- Connects one thumb actuator of a robot hand to the next, 36 mm further on. Both axes are parallel.
- Datum: the first actuator's axis, v toward the next.
- First actuator's output, flat: two M2.5 threads at v = ±4, and two 1.98 mm pins at u = ±4.5 that stand 2.8 mm proud.
- Next actuator's case: a flat tail 14 wide, from v = 12 to 24, in the same plane. It has two M2.5 threads at u = ±3.5, v = 17, and two pressed 2 mm m6 dowels at v = 14 and 21, 3 mm proud.
- A cover over the tail leaves 14.2 mm of width.
- Torque: 4.7 N m driven, 10 N m when the locked thumb is forced.
- The actuators must stay exchangeable. Eight a year.

The locked torque sizes this plate. The two dowels are 7 mm apart, so 10 N m puts 1,430 N on each. In a 3 mm plate, of which the dowel's chamfer leaves 2.8, that is 255 MPa on the hole's wall, which 7075-T6 bears at about half its yield. Three millimetres also just hide the pins, and the screws only have to clamp.

Seen flat, the plate is 14 wide, round at the first axis and ends at v = 24, flush with the tail.

Pins and dowels must both slide in, on any actuator, without fitting by hand. I therefore mill the plate and make all its holes in one set-up, which keeps their distances true. The dowel holes are reamed to 2.02, not 2.00: m6 dowels are slightly over size, and the 0.02 takes up the scatter of their spacing. The price is a little play, felt only once the screws' friction slips.

It is tumbled and anodised black, with the four reamed holes plugged: the film would narrow them by about 0.01 mm and could use up most of the dowels' play.

The model, in FreeCAD:

```python
"""Thumb link."""

import math
import FreeCAD as App
import Part
from FreeCAD import Vector

KNUCKLE_TAIL_W = 14
KNUCKLE_SCREWS = 19
DIGIT_PLATE = 3
THUMB_PITCH = 36
DRIVE_PIN_R, CASE_DOWELS = 4.5, (15, 22)  # pins on an actuator's output, and dowels in its tail, from its axis
CASE_DOWEL_HOLE_D = 2.02  # H7, through which a 2 m6 dowel slides into an actuator's tail
Z = Vector(0, 0, 1)
CLEARANCE = {2: 2.4, 2.5: 2.9, 3: 3.4, 4: 4.5, 5: 5.5, 6: 6.6, 8: 9, 10: 11}
SIDES = (-1, 1)


def arc(u, v, radius, start, end):
    circle = Part.Circle(Vector(u, v, 0), Z, radius)
    return Part.Arc(circle, math.radians(start), math.radians(end)).toShape()


def line(a, b):
    return Part.LineSegment(Vector(*a), Vector(*b)).toShape()


THUMB_LINK_HOLES = [(spots, CLEARANCE[2.5]) for spots in ([(0, -4), (0, 4)], [(s * 3.5, THUMB_PITCH - KNUCKLE_SCREWS) for s in SIDES])]
THUMB_LINK_HOLES += [([(s * DRIVE_PIN_R, 0) for s in SIDES], 2),
                     ([(0, THUMB_PITCH - back) for back in CASE_DOWELS], CASE_DOWEL_HOLE_D)]

half, end = KNUCKLE_TAIL_W / 2, THUMB_PITCH - 12

outline = Part.Wire([
    arc(0, 0, half, 180, 360),
    line((half, 0, 0), (half, end - 2, 0)),
    arc(half - 2, end - 2, 2, 0, 90),
    line((half - 2, end, 0), (2 - half, end, 0)),
    arc(2 - half, end - 2, 2, 90, 180),
    line((-half, end - 2, 0), (-half, 0, 0)),
])
plate = Part.Face(outline).extrude(Z * DIGIT_PLATE)

drills = [Part.makeCylinder(d / 2, DIGIT_PLATE + 2, Vector(u, v, -1))
          for spots, d in THUMB_LINK_HOLES for u, v in spots]

result = plate.cut(drills)
Part.show(result)
```
